A slotted steel strap stops an enclosure's door at 105 degrees. It needs an eye at each end, one on the box and one on the door, and we want a single bracket for both places. Heights are from the box's underside.

- The strap is 18 mm wide and level. Both eyes carry it on a face 31 mm high, on M6 shoulder screws with 8 mm shoulders and a locknut below.
- Each screw's axis is 17 mm from the sheet that its bracket is fixed to.
- On the box, that sheet is the rear of a gutter, flat only from 3 to 16 mm high.
- On the door it is the inner face, where sealing foam reaches up to 24 mm.
- When the open door is pushed, the strap pulls each eye with 250 N. On the box, 130 N of this is square to the sheet.
- 4,000 a year.

The two places differ in where there is room: below the strap on the box, above it on the door. A plain angle solves both. On the box its leg points down on to the gutter; turned over, on the door, the leg points up and the bracket stays 5 mm clear of the foam.

- **Legs:** both 28 mm long, from 2 mm DC01, and 60 mm wide. On the box the leg reaches down to 3 mm and so uses the whole flat of the gutter.
- **Strength:** above the gutter that leg stands free. The strap's middle is 17 mm higher, so 130 N x 17 mm / 40 mm³ = 55 MPa.
- **Eye:** a 6.2 mm hole takes the screw's thread, while the 8 mm shoulder seats on the plate and leaves the strap free to turn. Between axis and leg are 15 mm, enough for the strap's edge and for the nut.

It is laser cut, bent once with a 2 mm radius, welded on and powder coated with box or door. The eye's free corners are rounded 6 mm.

CAD program (CadQuery, mm):

```python
"""Stay bracket.

The origin is where the screw's axis meets the eye's outer face. The leg points up, as on the door,
where that face is 29 mm above the box's underside. On the box the bracket is turned over and that face is 31 mm high.
"""

import cadquery as cq

PLATE = 2
STAY_EYE = 17
STAY_LEG = 28

inner = PLATE  # inside radius of the bend
outer = inner + PLATE
end = STAY_LEG - STAY_EYE

bracket = (
    cq.Workplane("YZ")
    .moveTo(-STAY_EYE, STAY_LEG)
    .lineTo(-STAY_EYE, outer)
    .tangentArcPoint((-STAY_EYE + outer, 0), relative=False)
    .lineTo(end, 0)
    .lineTo(end, PLATE)
    .lineTo(-STAY_EYE + outer, PLATE)
    .tangentArcPoint((-STAY_EYE + PLATE, outer), relative=False)
    .lineTo(-STAY_EYE + PLATE, STAY_LEG)
    .close()
    .extrude(60 / 2, both=True)
)
bracket = bracket.faces(">Y").edges("|Z").fillet(6)
bracket = bracket.cut(cq.Workplane("XY").circle(6.2 / 2).extrude(12, both=True))

result = bracket
```
